This piece carries two rollers and the last gears of the drive that runs round a toothed ring in a ball robot. From the ball's centre, x points along the drive axle and z is square to the ring.

Rollers 30 mm across, with hubs 10 mm long, sit on 5.5 mm pins parallel to z, at x 124.1, y ±124.1. A pivot housing with a 27 mm spigot enters from x 150 to 157.6, held by M3 screws at y ±18.5. Two mitre gears, 25.4 mm across, meet at x 177.6, one on the x axis and one below on an upright shaft. That shaft has a 9 × 4 mm bearing at z 9 to 13 and a 16.6 mm pinion at z 3 to 8.

Ring teeth pass at 184 mm radius; above z 7.4 the ring clears 188.5 mm. A cover closes the underside at z −16, with two M3 screws from above (x 170.5, y ±18.5) and two 3 mm dowels (x 177.5, y ±18.5).

Bumps give about 23 N m at the housing. Make two yearly.

The gears, the pivot and the rollers must keep their places to each other, so arms and gear case are one piece, milled from 6061-T6.

The arms follow the circle through the pins, 14 mm wide and 18 mm high. Pockets in both faces leave a 6 mm web. The ends are forks with 11 mm gaps for the 10 mm hubs.

The case is 46 mm wide and 32 mm high. Its 27 mm bore for the housing leaves 2.5 mm above and below, and runs on to x 170 to hold the first mitre gear. From the underside, a second 27 mm bore makes room for the other mitre gear. An 18 mm bore above it breaks through the outer wall, so the pinion reaches the ring.

The case ends at 183 mm radius, 1 mm inside the teeth. Only above the pinion does it bulge to 185.1 mm, to give the bearing a wall where the ring leaves room.

The model, in CadQuery:

```python
"""Bow rocker."""

import math
import cadquery as cq

CLEAR = {2.5: 2.9, 3: 3.4, 4: 4.5}  # ISO 273 medium
EDGE = 0.3  # lead-in chamfers
B684 = (4, 9, 4, 5.6)
MODULE = 1
SHIFT = 0.3  # profile shift of the ring pinion, in modules
RING_TEETH = 370
RING_PINION_TEETH = 14
RING_PITCH_R = MODULE * RING_TEETH / 2
TRACK_R = 190.5
ROLLER_D = 30
ROLLER_RIB = 2
ROLLER_L = 2 * B684[2] + ROLLER_RIB
ROLLER_PLAY = 0.04
ROLLER_CIRCLE = TRACK_R - ROLLER_D / 2 - ROLLER_PLAY
BOW_ANGLE = 45
PIN_D = 5.5
ARM_W, ARM_H, ARM_FILLET = 14, 18, 4.5
ARM_SLOT, ARM_WEB = 8, 6  # pockets in both faces, and the web between them
FORK_GAP, FORK_DEPTH = ROLLER_L + 1, 16.5  # the depth counts from the pin
BOW_SLOT = (11, 36)  # degrees
CASE_X, CASE_R, CASE_W, CASE_H, CASE_BORE, CASE_BORE_DEPTH = 150, 183, 46, 32, 27, 20
CASE_BULGE, CASE_FILLET, PINION_ROOM, MITRE_ROOM = 15, 5.5, 18, 9
MESH_ROOM = 0.1  # for what the bow gives under the weight that it carries
PINION_X = RING_PITCH_R - MODULE * (RING_PINION_TEETH / 2 + SHIFT) - MESH_ROOM
EAR_Y = 18.5  # screws of the pivot housing and the gear cover
COVER_SCREW_X, COVER_SCREW_SEAT = 170.5, (6, 7.5)  # the screws pass through the case, from counterbores
COVER_DOWEL_X = 177.5
DOWEL_D = 3
DOWEL_L = 8
DOWEL_OUT = 3
TAP_DEPTH = 9  # blind M3 holes
TOP_BEARING_Z = 9
BEARING_RELIEF = 7


def polar(radius, degrees):
    return radius * math.cos(math.radians(degrees)), radius * math.sin(math.radians(degrees))


def drill(d, depth, at):
    """A drilled hole with its 118 degree point, down the z axis of a plane."""
    hole = (
        cq.Workplane("XZ")
        .polyline([(0, 0), (d / 2, 0), (d / 2, -depth), (0, -depth - 0.3 * d)])
        .close()
        .revolve(360, (0, 0, 0), (0, 1, 0))
    )
    return cq.Workplane(obj=hole.val().moved(cq.Location(at)))


BOW_PIN = polar(ROLLER_CIRCLE, BOW_ANGLE)
CASE_CORNER = math.degrees(math.asin(CASE_W / 2 / CASE_R))


def case():
    x, y = polar(CASE_R, CASE_CORNER)

    # the fillets touch the front of the case and the bulge
    bulge_r, fillet_r = CASE_BULGE / 2, CASE_R + CASE_FILLET
    reach = bulge_r + CASE_FILLET
    turn = math.degrees(math.acos((fillet_r**2 + PINION_X**2 - reach**2) / (2 * fillet_r * PINION_X)))
    fillet_x, fillet_y = polar(fillet_r, turn)
    bulge_x = PINION_X + (fillet_x - PINION_X) * bulge_r / reach
    bulge_y = fillet_y * bulge_r / reach
    middle = (turn + CASE_CORNER) / 2

    return (
        cq.Workplane()
        .moveTo(CASE_X, -y)
        .lineTo(x, -y)
        .threePointArc(polar(CASE_R, -middle), polar(CASE_R, -turn))
        .tangentArcPoint((bulge_x, -bulge_y), relative=False)
        .threePointArc((PINION_X + bulge_r, 0), (bulge_x, bulge_y))  # round the pinion's bearing
        .tangentArcPoint(polar(CASE_R, turn), relative=False)
        .threePointArc(polar(CASE_R, middle), (x, y))
        .lineTo(CASE_X, y)
        .close()
        .extrude(CASE_H / 2, both=True)
    )


def arm():
    """The arm at +y, from the side of the case, with its inside corners rounded."""
    inside, outside = ROLLER_CIRCLE - ARM_W / 2, ROLLER_CIRCLE + ARM_W / 2
    corner = polar(CASE_R, CASE_CORNER)

    # the inner fillet touches the side of the case and the arm
    fillet_r, fillet_y = inside - ARM_FILLET, CASE_W / 2 + ARM_FILLET
    fillet_x = math.sqrt(fillet_r**2 - fillet_y**2)
    inner_start = math.degrees(math.asin(fillet_y / fillet_r))
    dx, dy = polar(ARM_FILLET, (inner_start - 90) / 2)

    # the outer one touches the arm and ends on the corner of the case
    fillet_r = outside + ARM_FILLET
    turn = math.acos((fillet_r**2 + CASE_R**2 - ARM_FILLET**2) / (2 * fillet_r * CASE_R))
    outer_start = CASE_CORNER + math.degrees(turn)

    return (
        cq.Workplane()
        .moveTo(*corner)
        .lineTo(fillet_x, CASE_W / 2)
        .threePointArc((fillet_x + dx, fillet_y + dy), polar(inside, inner_start))
        .threePointArc(polar(inside, (inner_start + BOW_ANGLE) / 2), polar(inside, BOW_ANGLE))
        .tangentArcPoint(polar(outside, BOW_ANGLE), relative=False)
        .threePointArc(polar(outside, (outer_start + BOW_ANGLE) / 2), polar(outside, outer_start))
        .tangentArcPoint(corner, relative=False)
        .close()
        .extrude(ARM_H / 2, both=True)
    )


def pocket():
    """The slot in the upper face of the arm at +y, down to its web."""
    start, end = BOW_SLOT
    middle = (start + end) / 2
    inside, outside = ROLLER_CIRCLE - ARM_SLOT / 2, ROLLER_CIRCLE + ARM_SLOT / 2
    return (
        cq.Workplane("XY", origin=(0, 0, ARM_WEB / 2))
        .moveTo(*polar(inside, start))
        .threePointArc(polar(inside, middle), polar(inside, end))
        .tangentArcPoint(polar(outside, end), relative=False)
        .threePointArc(polar(outside, middle), polar(outside, start))
        .tangentArcPoint(polar(inside, start), relative=False)
        .close()
        .extrude(ARM_H)
    )


def fork():
    """The gap for the roller and the hole for its pin, at the end of the arm at +y."""
    return (
        cq.Workplane()
        .box(2 * FORK_DEPTH, 2 * ARM_W, FORK_GAP)
        .union(cq.Workplane().circle(PIN_D / 2).extrude(ARM_H, both=True))
        .rotate((0, 0, 0), (0, 0, 1), BOW_ANGLE + 90)
        .translate((*BOW_PIN, 0))
    )


def under(x, y, z=-CASE_H / 2):
    return cq.Plane((x, y, z), (1, 0, 0), (0, 0, -1))


def inner(y):
    return cq.Plane((CASE_X, y, 0), (0, 1, 0), (-1, 0, 0))


rocker = case().union(arm()).union(arm().mirror("XZ"))
for tool in (pocket(), pocket().mirror("XY"), fork()):
    rocker = rocker.cut(tool).cut(tool.mirror("XZ"))

rocker = (
    rocker.copyWorkplane(cq.Workplane(inner(0)))
    .pushPoints([(0, 0)])
    .cskHole(CASE_BORE, CASE_BORE + 2 * EDGE, 90, CASE_BORE_DEPTH)
)
for d, depth in (
    (CASE_BORE, MITRE_ROOM),
    (PINION_ROOM, CASE_H / 2 + TOP_BEARING_Z),
    (BEARING_RELIEF, CASE_H / 2 + TOP_BEARING_Z + B684[2] + 1),
):
    rocker = rocker.copyWorkplane(cq.Workplane(under(PINION_X, 0))).pushPoints([(0, 0)]).hole(d, depth)
rocker = (
    rocker.copyWorkplane(cq.Workplane(under(PINION_X, 0, TOP_BEARING_Z)))
    .pushPoints([(0, 0)])
    .cskHole(B684[1], B684[1] + 2 * EDGE, 90, B684[2])
)
for y in (EAR_Y, -EAR_Y):
    rocker = rocker.cut(drill(3, TAP_DEPTH, inner(y)))
    rocker = rocker.cut(drill(DOWEL_D, DOWEL_L - DOWEL_OUT + 1, under(COVER_DOWEL_X, y)))
rocker = (
    rocker.copyWorkplane(cq.Workplane("XY", origin=(0, 0, CASE_H / 2)))
    .pushPoints([(COVER_SCREW_X, EAR_Y), (COVER_SCREW_X, -EAR_Y)])
    .cboreHole(CLEAR[3], *COVER_SCREW_SEAT)
)

result = rocker
```
